The deck closes the top of a tractor's side frame and carries power units of up to 85 kg. Datum: x outward from the tractor's middle, y rearward, in mm.
- Welds onto two walls (x 609–622 and 782–794, y −1010 to 740) and a 178 square column centred at (520, 90).
- Clears a cylinder (x 470–570, y −150 to 1) and a cabinet inside the inner wall (y 410–735).
- Carries 51 square posts at (578, −850) and (578, 300), a mast at (700, 650), and an upright frame with its outer face at x 866, y −828 to 200. On the right side a shelf of the same plate is welded to the front edge, x 540–712, and takes the front feet of the battery whose rear feet bolt down at y −895.
- M8 bolts: x 650/760 at y −960, 40, 340, 520; x 640/720 at −790, −180; x 600/690 at −895, −790, −280; x 815 at −20, 380.
- Passes a cable bundle at (705, −70) and a pin with a 38 head at (702, −655).
- 40 a year, both hands.

The deck is a platform and also the lid that stiffens the two walls, so it is one flat plate welded all round. I use 9.5 mm S355, laser-cut. That thickness gives an M8 thread more than one diameter of length, so the units bolt down without nuts underneath.

The outer edge runs to x 866 to carry the upright frame. The inner edge reaches x 520 at the front and again between y 179 and 400. That second tab holds the rear post and is welded to the column. Between them the edge steps back to the wall from y −240, which frees the cylinder. Behind y 400 it steps back again, 10 mm short of the cabinet.

Two windows between the walls, 100 × 380 and 110 × 220, take out about 4.5 kg. The pin drops through the front one. The cables get a 90 mm hole. Every plate has all the bolt holes, so the same plate turned over serves the other side.

The part in CadQuery (millimetres):

```python
"""Deck."""

import cadquery as cq

T10 = 9.53
T13 = 12.7
LUG_REACH = 85
COLUMN = 177.8
COLUMN_X = 520
AXLE_Y = 90
WALL_X, WALL_GAP = COLUMN_X + COLUMN / 2, 160
ARM_X, FLANK_X = WALL_X + T13 + WALL_GAP / 2, WALL_X + 2 * T13 + WALL_GAP
FRAME_FRONT = -1010
FRAME_REAR = 740
BULKHEAD_Y = -570
LUG_Y = BULKHEAD_Y - LUG_REACH
ACCESS_HOLE = 60
CABLE_HOLE = 90
DECK_WINDOWS = [(100, 380, 30, (ARM_X, -530)), (110, 220, 30, (ARM_X, 190))]
DECK_XS = (650, 760)
BAY_XS = (640, 720)
BAY_YS = (-790, -180)
SILENCER_Y = -960
SUPPLY_YS = (40, 340)
SENSOR_Y = 520
BATTERY_XS = (600, 690)
BATTERY_YS = (-1405, -895)
BATTERY_STEP = 615
DECK_CABLES = (705, -70)
EARTH_X = 815
EARTH_YS = (-20, 380)
TRAY_Y = (-1865, 400)
SHELL_WALL = 5.6
SKIN_PLAY = 0.5
VENT_X = 872
VENT_FRAME_X = VENT_X - SHELL_WALL - SKIN_PLAY


def deck_holes(*ys):
    return [(x, y) for x in DECK_XS for y in ys]


def bay_holes(*ys):
    return [(x, y) for x in BAY_XS for y in ys]


column_rear, cabinet_front = AXLE_Y + COLUMN / 2, TRAY_Y[1]

# corners (x, y, radius)
corners = [
    (COLUMN_X, FRAME_FRONT, 20),
    (FLANK_X, FRAME_FRONT, 0),
    (VENT_FRAME_X, -830, 20),
    (VENT_FRAME_X, FRAME_REAR, 30),
    (WALL_X, FRAME_REAR, 0),
    (WALL_X, cabinet_front, 0),
    (COLUMN_X, cabinet_front, 20),
    (COLUMN_X, column_rear, 0),
    (WALL_X, column_rear, 0),
    (WALL_X, -240, 10),
    (COLUMN_X, -240, 10),
]
deck = cq.Workplane("XY").polyline([(x, y) for x, y, _ in corners]).close().extrude(T10 / 2, both=True)
for x, y, radius in corners:
    if radius:
        deck = deck.edges(cq.selectors.NearestToPointSelector((x, y, 0))).fillet(radius)

battery_ys = (BATTERY_YS[1], *(y + BATTERY_STEP for y in BATTERY_YS))
deck = (
    deck.faces(">Z")
    .workplane(origin=(0, 0, 0))
    .pushPoints([(ARM_X, LUG_Y)])
    .hole(ACCESS_HOLE)
    .pushPoints([DECK_CABLES])
    .hole(CABLE_HOLE)
    .pushPoints(deck_holes(SILENCER_Y, *SUPPLY_YS, SENSOR_Y) + bay_holes(*BAY_YS) + [(EARTH_X, y) for y in EARTH_YS])
    .hole(8)
    .pushPoints([(x, y) for x in BATTERY_XS for y in battery_ys])
    .hole(8)
)

for width, height, radius, (x, y) in DECK_WINDOWS:
    window = cq.Workplane("XY").box(width, height, T10).edges("|Z").fillet(radius)
    deck = deck.cut(window.translate((x, y, 0)))

result = deck
```
